The coolant in an aluminium cold plate has to be watched from above, through this part. It lies on the plate's flat lands and squeezes 2 mm rubber cords that run 8 mm from every bolt line, on the coolant's side.

Datum: middle of the rim's bolt rows, mm. Plate outline: x -208 to 203, y -146 to 142, with a tab x -182.5 to -117.5 out to y -161.

M5 bolts pass through. Rim: x ±187.5, y ±132.5, pitch 25 and 26.5, corners (±182, ±127), front pair x -158 and -142. Inner rows: x -150 up to a bend of radius 18.75, then y 13.25; y 79.5 from x -150; y -53 from x -112.5; all end at x 137.5. Steel strips on top spread the bolt force; they and the lands reach 10.5 mm from the bolt lines towards the coolant. The bolts' length allows 12 of thickness.

Pressure 2.1 bar, coolant 5 to 60 °C. Thirty a year.

Clear, tough round 91 holes and affordable at thirty a year: polycarbonate sheet, milled and drilled. Toughened glass would have to be drilled before toughening, hole by hole.

The widest distance between bolt rows is 79.5 mm, from y -53 to the front rim. The lands and steel strips hold the sheet for 10.5 mm at either side, which leaves 58.5 free. Taken as a simply supported strip 10 mm thick, it sees 0.75 x 0.21 x 58.5² / 10² = 5.4 MPa. The pressure is steady, so the yield near 60 is not the measure: under lasting load polycarbonate is kept below about 14 at room temperature, and lower when warm. So 10 mm is enough, and it stays inside the 12 that the bolts allow.

Polycarbonate grows about 42e-6 per kelvin more than aluminium. Over the 375 mm between the end rows and 40 K, that is 0.6 mm. Holes of 7 mm give the 5 mm bolts 2 mm of play, and their edges still stay 4.5 mm from the middle of the cord.

Both faces are left plain, with no groove to scatter the view or start a crack. The sheet is annealed after cutting, against crazing.

The part in FreeCAD (millimetres):

```python
"""Window."""

from math import cos, radians
import FreeCAD as App
import Part
from FreeCAD import Vector

PITCH_X, PITCH_Y = 25, 26.5
RIM_X, RIM_Y = 7.5 * PITCH_X, 5 * PITCH_Y
BEND_R = 0.75 * PITCH_X  # of the bolt line, at the corners and in the arm
ARM_X, ARM_Y = -6 * PITCH_X, 0.5 * PITCH_Y
UPPER_Y, LOWER_Y = 3 * PITCH_Y, -2 * PITCH_Y
ROW_START, ROW_END = -4.5 * PITCH_X, 5.5 * PITCH_X
FOOT_BOLT = 8  # either side of the arm, the bolt row at x -150
LEFT, RIGHT, FRONT, BACK = -208, 203, -146, 142
CORNER_R = 1
TAB_W, TAB_Y, TAB_R = 65, -161, 6.5
WINDOW_T = 10
WINDOW_HOLE = 7  # room for the plastic to grow


def row(first, last, pitch):
    return [first + i * pitch for i in range(round((last - first) / pitch) + 1)]


CORNER_IN = round(BEND_R * (1 - cos(radians(45))), 1)
SIDE_ROWS = row(PITCH_Y - RIM_Y, RIM_Y - PITCH_Y, PITCH_Y)
BAR_COLUMNS = row(ROW_START, ROW_END, PITCH_X)
RIM_BOLTS = (
    [(x, RIM_Y) for x in row(PITCH_X - RIM_X, RIM_X - PITCH_X, PITCH_X)]
    + [(x, -RIM_Y) for x in [ARM_X - FOOT_BOLT, ARM_X + FOOT_BOLT, *row(ROW_START, RIM_X - PITCH_X, PITCH_X)]]
    + [(x, y) for x in (-RIM_X, RIM_X) for y in SIDE_ROWS]
    + [(i * (RIM_X - CORNER_IN), j * (RIM_Y - CORNER_IN)) for i in (-1, 1) for j in (-1, 1)]
)
ARM_BOLTS = ([(ARM_X, y) for y in [*SIDE_ROWS[:4], ARM_Y - BEND_R]]
             + [(x, ARM_Y) for x in [ARM_X + BEND_R, *BAR_COLUMNS]])
UPPER_BOLTS = [(x, UPPER_Y) for x in [ARM_X, ARM_X + BEND_R, *BAR_COLUMNS]]
LOWER_BOLTS = [(x, LOWER_Y) for x in BAR_COLUMNS]
BOLTS = ARM_BOLTS + UPPER_BOLTS + LOWER_BOLTS + RIM_BOLTS


def upright_edges(shape, corners):
    """The vertical edges that stand on the given corners."""
    return [e for e in shape.Edges
            if (round(e.CenterOfMass.x, 3), round(e.CenterOfMass.y, 3)) in corners]


def outline(thickness):
    """The plate's outline with its tab, as a solid."""
    tab_left, tab_right = ARM_X - TAB_W / 2, ARM_X + TAB_W / 2
    points = [(LEFT, FRONT), (tab_left, FRONT), (tab_left, TAB_Y), (tab_right, TAB_Y),
              (tab_right, FRONT), (RIGHT, FRONT), (RIGHT, BACK), (LEFT, BACK)]
    tab_roots = [(tab_left, FRONT), (tab_right, FRONT)]
    outer_corners = [p for p in points if p not in tab_roots]

    wire = Part.makePolygon([Vector(x, y, 0) for x, y in points + points[:1]])
    plate = Part.Face(wire).extrude(Vector(0, 0, thickness))
    plate = plate.makeFillet(TAB_R, upright_edges(plate, tab_roots))
    return plate.makeFillet(CORNER_R, upright_edges(plate, outer_corners))


holes = [Part.makeCylinder(WINDOW_HOLE / 2, WINDOW_T, Vector(x, y, 0)) for x, y in BOLTS]
result = outline(WINDOW_T).cut(holes)
Part.show(result)
```
